- Stops dust from slipping round the filter in a robot vacuum's bin.
- One side is fixed to the filter's frame: 66 x 48 mm outside, with an opening of 60 x 42. The frame's outside tapers from 66 mm wide at the top to 65 at the foot.
- The other side meets a flat plastic wall, 2.0 mm away. That wall has three windows side by side, in all 57.5 x 38 mm, centred on the filter; none of them may be covered.
- The filter is pushed down into its place by hand, so this part slides along the wall and must not need much force.
- Suction up to 30 kPa. Fine dust.
- 200,000 a year, and more as spares with new filters.

The gap is 2 mm and the filter is slid in by hand, so the seal has to be soft. It is foam 3 mm thick, squeezed by a third: enough to follow small errors of frame and wall, without making the filter hard to push in.

The ring is 65 x 47 mm outside and 3 mm wide. That keeps it 0.5 mm inside the frame's edge at top and bottom, where it won't catch on the way down. At the sides the frame's taper brings this from 0.5 mm at the top to nothing at the foot: there the ring is flush, and must be fixed on centrally so that it doesn't stand out. Its opening, 59 x 41 mm, still clears the windows by 0.75 mm at the sides and 1.5 at top and bottom.

A flat ring of constant thickness is cut from sheet on a steel-rule die. The outer corners have a radius of 1 mm.

CAD program (CadQuery, mm):

```python
"""Filter gasket. The origin is the middle of the frame's top edge, on the face that the gasket is fixed to; y points up, z towards the wall."""

import cadquery as cq

FILTER_SIZE = (66, 12, 48)

width, _, height = FILTER_SIZE
gasket = (
    cq.Workplane("XY", origin=(0, -height / 2, 0))
    .rect(width - 1, height - 1)
    .rect(width - 7, height - 7)
    .extrude(3)
    .edges("|Z")
    .fillet(1)
)

result = gasket
```
